The control console of a cleaning robot is a thin plastic sheet, and people hit its stop button with a fist. This part must carry the blow back to the wall behind.
- Datum: x to the robot's left from its centre line, y aft from the wall's rear face, z up from the floor.
- Console underside at z 610. Two M3 screws come down at (±112, −131).
- Stop button at (157, −114), with a nut below that is 27 across flats. Load 250 N, straight down.
- Keep clear below the console: display 162 x 82 at (0, −80), key switch nut 27 at (172, −52), button nuts 19 at (116, −48) and (114, −86).
- Wall's front face at y −3, with M4 threads at x ±246, z 556 and 582. Its top flange, under the console, reaches x ±222 and y −30.
- 200 a year.

The controls fill the middle, so what remains is a frame: a top sheet with one large window open to the rear, and a solid pad under the stop button with a 36 mm hole for its nut.

I cut and bend it from 3 mm aluminium 5052. A flat frame would sag, so the front edge turns down 24 mm. The button sits 157 mm off centre in a 464 mm span, which gives 250 × 389 × 75 / 464 = 15.7 N m. The lip alone, at 288 mm³, sees 55 MPa, well inside the alloy's strength.

The side plates deepen from 24 mm at the front to 64 mm near the wall, because the moment grows that way, and meet it with 46 mm. Their ends turn outward into tabs with two M4 holes each, which a driver reaches from the front. These tabs bend harder than the lip, so they need a load test. The two M3 holes are tapped in the sheet.

The model, in FreeCAD:

```python
"""Console bearer. Lies under the console and takes a blow on the stop button to the bulkhead"""

import math
import FreeCAD as App
import Part
from FreeCAD import Vector

CONSOLE_Z = 610
CONSOLE_SCREWS = ((-190, -24), (-100, -24), (94, -24), (204, -24), (-112, -131), (112, -131))
BEARER_HALF, BEARER_YS, BEARER_SCREWS = 232, (-144, -32), ((246, 556), (246, 582))
STOP_AT = (157, -114)
SHEET = 3
SIDES = (-1, 1)
UP = Vector(0, 0, 1)
FORE = Vector(0, -1, 0)
XY = App.Rotation()
XZ = App.Rotation(Vector(1, 0, 0), 90)
YZ = App.Rotation(Vector(1, 1, 1), 120)


def rod(at, way, d, length):
    return Part.makeCylinder(d / 2, length, Vector(*at), way)


def outline(corners):
    """A face through corners (x, y) or (x, y, radius)."""
    points = [Vector(corner[0], corner[1], 0) for corner in corners]
    runs = []
    for corner, before, point, after in zip(corners, points[-1:] + points, points, points[1:] + points[:1]):
        if len(corner) == 2:
            runs.append([point])
            continue
        radius = corner[2]
        a, b = (before - point).normalize(), (after - point).normalize()
        angle = math.acos(a.dot(b)) / 2
        reach = radius / math.tan(angle)
        middle = point + (a + b).normalize() * (radius / math.sin(angle) - radius)
        runs.append([point + a * reach, middle, point + b * reach])
    edges = []
    for run, following in zip(runs, runs[1:] + runs[:1]):
        if len(run) == 3:
            edges.append(Part.Arc(*run).toShape())
        edges.append(Part.LineSegment(run[-1], following[0]).toShape())
    return Part.Face(Part.Wire(edges))


def whole(half):
    """The corners of an outline that is symmetric about x = 0."""
    return [*half, *((-x, *rest) for x, *rest in reversed(half))]


def folded(path, t):
    """The section of a bent sheet that lies left of the path."""
    points = [Vector(x, y, 0) for x, y in path]
    ways = [(b - a).normalize() for a, b in zip(points, points[1:])]
    near, far = [], []
    for point, a, b in zip(points, ways[:1] + ways, ways + ways[-1:]):
        across = point + UP.cross(a + b) * (t / (1 + a.dot(b)))
        turn = a.cross(b).z
        near.append((point.x, point.y, t + t * (turn > 0)) if turn else (point.x, point.y))
        far.append((across.x, across.y, t + t * (turn < 0)) if turn else (across.x, across.y))
    return outline(near + far[::-1])


def extruded(face, at, rotation, way):
    """The face, drawn in XY, placed and then extruded along way."""
    face.Placement = App.Placement(Vector(*at), rotation)
    return face.extrude(Vector(*way))


(front, rear), half, top = BEARER_YS, BEARER_HALF, CONSOLE_Z
(x, low), (_, high) = BEARER_SCREWS

parts = [
    extruded(folded(((half, top - 12), (half, top), (-half, top), (-half, top - 12)), SHEET),
             (0, rear, 0), XZ, (0, -(rear - front - 4 * SHEET), 0)),
    extruded(folded(((rear, top), (front, top), (front, top - 24)), SHEET),
             (-(half - 4 * SHEET), 0, 0), YZ, (2 * (half - 4 * SHEET), 0, 0)),
]
for side in SIDES:
    cheek = outline(((front + 4 * SHEET, top - 10), (front + 4 * SHEET, top - 24, 4), (rear, low - 10, 10), (-12, low - 10), (-12, high + 10), (rear, high + 10), (rear, top - 10)))
    parts.append(extruded(cheek, (side * half, 0, 0), YZ, (-side * SHEET, 0, 0)))
    flange = folded([(side * (x + 10), -SHEET), (side * (half - SHEET), -SHEET), (side * (half - SHEET), -14)][::side], SHEET)
    parts.append(extruded(flange, (0, 0, low - 10), XY, (0, 0, high - low + 20)))
bearer = parts[0].multiFuse(parts[1:]).removeSplitter()

opening = outline(((-200, 0), (-200, -124, 12), (130, -124, 6), (130, -76, 6), (200, -76, 6), (200, 0)))
cuts = [extruded(opening, (0, 0, top - SHEET), XY, (0, 0, SHEET))]
cuts.append(rod((*STOP_AT, top - SHEET), UP, 36, SHEET))
cuts += [rod((*at, top - SHEET), UP, 3, SHEET) for at in CONSOLE_SCREWS[4:]]
cuts += [rod((x, -SHEET, z), FORE, 4.5, SHEET) for x, z in whole(BEARER_SCREWS)]
bearer = bearer.cut(cuts).removeSplitter()

result = bearer
Part.show(result)
```
